Two of these, turned 180° to each other, hold a robot's first drive in its base. Heights count from the base's ledge. The drive's groove is centred at 20 mm: 88 mm across its root, 7 mm wide there, flanks at 20°, between ribs 95 mm across, with a 10 mm key gap at 0° and 180°. Screw heads on the drive come down to 7.5 mm, and its motor, 70 mm across, hangs through the middle. Around all this the base has a 105 mm bore, up to 35.5 mm. The ledge is 6 mm thick, with six 4.5 mm holes on a 92.6 mm circle from 0°, and two 4 mm dowels at radius 46, at 30° and 150°, standing 5.5 mm proud. The drive turns with 113 N·m, 191 in a crash, and must not creep. Make 2,400 a year.

The clamp must grip a sloping groove without play and stand at an exact angle. It is a half ring with an inner rib, investment cast in aluminium A356 because rib, key and foot would waste much metal if cut from solid. Only the working faces are milled.

An M3 screw at each end draws the halves across a 0.6 mm slit, which wedges the ribs into the flanks. Each half has a clearance hole at one end and a thread at the other, so one casting serves both sides. A 9.96 mm key fills the gap: two keys at about 46 mm carry 191 / (2 × 0.046) = 2.1 kN each in a crash.

The foot is 6.5 mm thick, 1 mm below the drive's screw heads, with three M4 threads. Each half has a dowel hole and a slot. One half uses its hole, the other its slot, so they can still close. The wall is about 4 mm thick, but only 2.4 mm where the cutters for rib and key run into it, and stands 0.15 mm clear of the bore.

The part in CadQuery (millimetres):

```python
"""Base clamp. Heights count from the underside of the base, so the ledge lies at z = 104. Two screws across the slit draw two of these into the first drive's groove.
The rib's flanks and the key's sides are milled. The dowels clock the clamps within 0.015 degrees; the key's play adds 0.025, so the drive stands within 0.04."""

import math
import cadquery as cq

BASE_TOP = 140  # the first drive's turning seam above the underside of the base
DRAFT = 3
ROOT_R, RIB_R, GROOVE_AT, GROOVE, BAND = 44, 47.5, 16, 7, 7
FLANK, KEY, WEDGE = 20, 10, 0.02  # the grooves' flank angle, the key gaps' width, and how far the seam screws draw a rib into each flank
KEY_STOCK = 0.4
KEY_SLOT = 6
PLAY = 0.02
CLEARANCE = 3.4
SEAM_GRIP = 5
SEAM_THREAD = 6.5
SEAM_BORE = 6
LEDGE = 104
CLAMP_R = 52.5
CLAMP_RELIEF = 8
CLAMP_SCREWS = (46.3, 6)
CLAMP_GAP, CLAMP_EAR, CLAMP_BAND = 0.3, 48, CLAMP_R - 0.15  # half the slit between the clamp's halves, where their screws cross it, and their radius
CLAMP_TOP, CLAMP_KEY_GAP = BASE_TOP - 3, 1.2  # the flanks run out into the gaps beside the key
DOWEL_D, DOWEL_R, DOWEL_AT, DOWEL_SLOT, DOWEL_DEPTH = 4, 46, 30, 5, 7  # pressed into blind holes in the ledge; one stands in the hole of one half, the other in the slot of the other
NOTCH = 14


def turned(points):
    """A solid of revolution about the z axis, from (radius, z) corners."""
    return cq.Workplane("XZ").polyline(points).close().revolve(360, (0, 0, 0), (0, 1, 0)).rotate((0, 0, 0), (0, 0, 1), 180)


def polar(r, angle):
    return (r * math.cos(math.radians(angle)), r * math.sin(math.radians(angle)))


def flank_width(r):
    """Half the width of a finished rib at a radius."""
    return GROOVE / 2 + WEDGE + (r - ROOT_R) * math.tan(math.radians(FLANK))


z = BASE_TOP - GROOVE_AT

# The band and its foot
relief = LEDGE + CLAMP_RELIEF
body = turned([(39, LEDGE), (CLAMP_R - 0.8, LEDGE), (CLAMP_R - 0.8, relief), (CLAMP_BAND, relief), (CLAMP_BAND, CLAMP_TOP),
               (48.2, CLAMP_TOP), (48.2, LEDGE + 6.5), (39, LEDGE + 6.5)])

# A rib for the drive's groove and a key block, with stock where they are milled
tip, knee, lean = ROOT_R + 0.3, RIB_R + 0.5, math.tan(math.radians(DRAFT))
widths = [(r, flank_width(knee) + (r - knee) * 2 * lean) for r in (tip, 50)]
rib = turned([(r, z - w) for r, w in widths] + [(r, z + w) for r, w in widths[::-1]])
key = (
    cq.Workplane("YZ", origin=(tip + 0.2, 0, z))
    .rect(KEY + 2 * KEY_STOCK, 2 * BAND)
    .extrude(5, taper=-DRAFT)
)
half = cq.Workplane("XY").box(100, 200, 200, centered=(False, True, False)).translate((CLAMP_GAP, 0, 0))
body = body.union(rib.union(key)).intersect(half)

# A gap in the rib on each side of the key block, which sizes the block
gaps = (
    cq.Workplane("YZ", origin=(0, 0, z))
    .pushPoints([(side * (KEY / 2 - PLAY + KEY_SLOT / 2), 0) for side in (1, -1)])
    .slot2D(2 * (BAND + 0.4 + CLAMP_KEY_GAP) + KEY_SLOT, KEY_SLOT, 90)
    .extrude(RIB_R + CLAMP_KEY_GAP)
)
body = body.cut(gaps)

# Both flanks of the rib
ball = 4
cos, sin = polar(1, FLANK)
(r0, w0), (r1, w1) = [(r - ball * sin, flank_width(r) + ball * cos) for r in (ROOT_R + 0.2, RIB_R - 0.2)]
end = KEY / 2 + ball + 1.2  # how far beside the key block's middle the cut ends
start = math.degrees(math.asin((end - 1.5) / r1))
for side in (1, -1):
    flank = (
        cq.Workplane("XZ")
        .pushPoints([((r0 + r1) / 2, z + side * (w0 + w1) / 2)])
        .slot2D(math.hypot(r1 - r0, w1 - w0) + 2 * ball, 2 * ball, side * FLANK)
        .revolve(180 - 2 * start, (0, 0, 0), (0, 1, 0))
    )
    for turn in (0, 180):
        body = body.cut(flank.rotate((0, 0, 0), (0, 0, 1), start + turn))

# The dowels' hole and slot, and the clamp's screws
ledge = cq.Workplane("XY", origin=(0, 0, LEDGE))
screws, count = CLAMP_SCREWS
spots = [polar(screws, 360 * k / count) for k in range(count)]
body = (
    body
    .cut(ledge.pushPoints([polar(DOWEL_R, DOWEL_AT)]).circle((DOWEL_D + PLAY) / 2).extrude(DOWEL_DEPTH))
    .cut(ledge.pushPoints([polar(DOWEL_R, -DOWEL_AT)]).slot2D(DOWEL_SLOT, DOWEL_D + PLAY).extrude(DOWEL_DEPTH))
    .cut(ledge.pushPoints([spot for spot in spots if spot[0] > 0]).circle(4 / 2).extrude(8))
)

# The notch that a seam screw's head lies in. It opens to the side, where a round well would leave a feather edge
notch = (
    cq.Workplane("YZ", origin=(SEAM_GRIP, CLAMP_EAR + NOTCH / 2, z))
    .slot2D(NOTCH + SEAM_BORE, SEAM_BORE)
    .extrude(45)
)
clearance = cq.Workplane("YZ", origin=(0, CLAMP_EAR, z)).circle(CLEARANCE / 2).extrude(SEAM_GRIP)
thread = cq.Workplane("YZ", origin=(0, -CLAMP_EAR, z)).circle(3 / 2).extrude(SEAM_THREAD)

result = body.cut(notch).cut(clearance).cut(thread)
```
